Pulls a centrifuge lid shut by hand: about 1.5 N m, four turns, 430 N. It stays in the lid at 15,000 rpm. Heights are from the washer it presses on, lid closed.

- Lid: 30 mm bore from −1.5 to −5.5 mm, with a 29.5 × 1.5 O-ring at −3.5 mm in a 32.3 mm groove. The knob must float up 4 mm in it, then lift it.
- Post: M22 × 1 male thread from −8 to 2 mm. Below it, a 22.8 mm land from −16 to −10 mm carries a 19.5 × 2 O-ring at −12.4 mm in a 19.7 mm groove. A 27 mm flange lies at −16 mm.
- Screw on the axis: head 10.5 mm across, top at 9.3 mm, turned with a hex key while the lid is shut; it rises 5 mm.
- Height available: 17 mm. Steam at 121 °C; 1,500 a year.

A 54 mm grip turns 1.5 N m into 28 N at each side, and a straight knurl keeps wet gloves from slipping. A 16 mm hole in the cup's floor lets the key reach the screw.

The 29.8 mm neck squeezes the lid's O-ring 16%. Its end is slimmer, 29 mm, and carries a 27.6 mm groove for a self-locking spiral ring. That groove passes inside the O-ring without cutting it, and a 20° lead-in then opens the O-ring. The ring sits 4 mm below the lid's underside, which gives the float and lifts the lid.

Inside, a 23 mm bore squeezes the post's O-ring 17%. Above it a 22.5 mm guide finds the post before 4 mm of thread engages. The neck ends 1 mm over the flange, which stops overtightening.

Aluminium 6061-T6 keeps it light. Neck and thread are turned on the bar, then the cup is bored in soft jaws.

CAD program (CadQuery, mm):

```python
"""Knob."""

import math
import cadquery as cq

EDGE = 0.4  # edge break
CLIP_PLAY = 0.1  # a circlip's groove is this much wider than the ring
LEAD_L = 1.1  # lead-in of faces that slide onto an O-ring
LEAD_ANGLE = 20
LEAD_R = 1  # blends the neck's lead-in into its sealing face
POST_D = 22  # M22 x 1
DISH_WALL = 4
LID_BORE = 30
WASHER_T = 1.5
KNOB_D = 54
KNOB_H = 11.5
KNOB_CHAMFER = 0.5
KNURL_MODULE = 0.3
KNURL_FLANK = 25
CUP_D = 49
CUP_Z = 5.5
CUP_R = 1
KEY_HOLE = 16
KNOB_CEILING_Z = 3
KNOB_RELIEF_W = 1.5
KNOB_THREAD_L = 4  # M22 x 1, four turns as on a cap; under 15 MPa in shear at a hand's full torque
NECK_PLAY = 0.2
NECK_END_D = 29  # under the O-ring's bore, so that the retaining ring's groove passes it without touching
NECK_L = 15  # ends 1 over the hub's flange when the lid lands; the flange stops overtightening
GUIDE_BORE = 22.5  # rides on the post
NECK_BORE = 23  # slides over the hub's O-ring
NECK_BORE_L = 6.5
NECK_CLIP_T = 1.5
NECK_CLIP_GROOVE = 27.6
LEAD_W = LEAD_L * math.tan(math.radians(LEAD_ANGLE))
KNURL_TEETH = round(KNOB_D / KNURL_MODULE) - 2
NECK_D = LID_BORE - NECK_PLAY
NECK_CLIP_Z = -WASHER_T - DISH_WALL - KNOB_THREAD_L - NECK_CLIP_T  # the knob floats in the lid by the length of its thread
NECK_LEAD_Z = NECK_CLIP_Z + NECK_CLIP_T
KNOB_THREAD_Z = KNOB_CEILING_Z - KNOB_RELIEF_W - KNOB_THREAD_L


def rim(part, d, z):
    """The circular edge of diameter d at height z."""
    return part.edges("%CIRCLE").filter(lambda e: abs(2 * e.radius() - d) < 1e-3 and abs(e.Center().z - z) < 1e-3)


depth = 1.25 * KNURL_MODULE  # under the pitch circle
root, mouth = (math.pi * KNURL_MODULE / 4 + h * math.tan(math.radians(KNURL_FLANK)) for h in (-depth, depth))

knob = cq.Workplane("XY").circle(KNOB_D / 2).extrude(KNOB_H)

# Neck: slim end, lead-in and sealing face
neck = (
    cq.Workplane("XZ")
    .polyline([
        (0, 0),
        (0, -NECK_L),
        (NECK_END_D / 2, -NECK_L),
        (NECK_END_D / 2, NECK_LEAD_Z),
        (NECK_D / 2, NECK_LEAD_Z + LEAD_L),
        (NECK_D / 2, 0),
    ])
    .close()
    .revolve(360, (0, 0, 0), (0, 1, 0))
)
knob = knob.union(neck)
knob = rim(knob, NECK_D, NECK_LEAD_Z + LEAD_L).fillet(LEAD_R)

# Seal bore with its lead-in, guide, thread and thread relief
bore = (
    cq.Workplane("XZ")
    .polyline([
        (0, -NECK_L),
        (NECK_BORE / 2 + LEAD_W, -NECK_L),
        (NECK_BORE / 2, -NECK_L + LEAD_L),
        (NECK_BORE / 2, -NECK_L + NECK_BORE_L),
        (GUIDE_BORE / 2, -NECK_L + NECK_BORE_L),
        (GUIDE_BORE / 2, KNOB_THREAD_Z),
        (POST_D / 2, KNOB_THREAD_Z),
        (POST_D / 2, KNOB_CEILING_Z - KNOB_RELIEF_W),
        (GUIDE_BORE / 2, KNOB_CEILING_Z - KNOB_RELIEF_W),
        (GUIDE_BORE / 2, KNOB_CEILING_Z),
        (0, KNOB_CEILING_Z),
    ])
    .close()
    .revolve(360, (0, 0, 0), (0, 1, 0))
)
knob = knob.cut(bore)

# Cup, with the hole for the hex key
knob = knob.faces(">Z").workplane().cboreHole(KEY_HOLE, CUP_D, KNOB_H - CUP_Z)
knob = rim(knob, CUP_D, CUP_Z).fillet(CUP_R)

# Circlip groove
clip_groove = (
    cq.Workplane("XY", origin=(0, 0, NECK_CLIP_Z - CLIP_PLAY))
    .circle(NECK_D / 2)
    .circle(NECK_CLIP_GROOVE / 2)
    .extrude(NECK_CLIP_T + CLIP_PLAY)
)
knob = knob.cut(clip_groove)

knob = rim(knob, KNOB_D, KNOB_H).add(rim(knob, KNOB_D, 0)).chamfer(KNOB_CHAMFER)
knob = (
    rim(knob, CUP_D, KNOB_H)
    .add(rim(knob, KEY_HOLE, CUP_Z))
    .add(rim(knob, NECK_END_D, -NECK_L))
    .chamfer(EDGE)
)

# Straight knurl
notch = (
    cq.Workplane("XY")
    .polyline([(-depth, root), (-depth, -root), (depth, -mouth), (depth, mouth)])
    .close()
    .extrude(KNOB_H)
    .val()
)
knurl = (
    cq.Workplane("XY")
    .polarArray(KNOB_D / 2 - KNURL_MODULE, 180 / KNURL_TEETH, 360, KNURL_TEETH)
    .eachpoint(lambda loc: notch.moved(loc))
)

result = knob.cut(knurl)
```
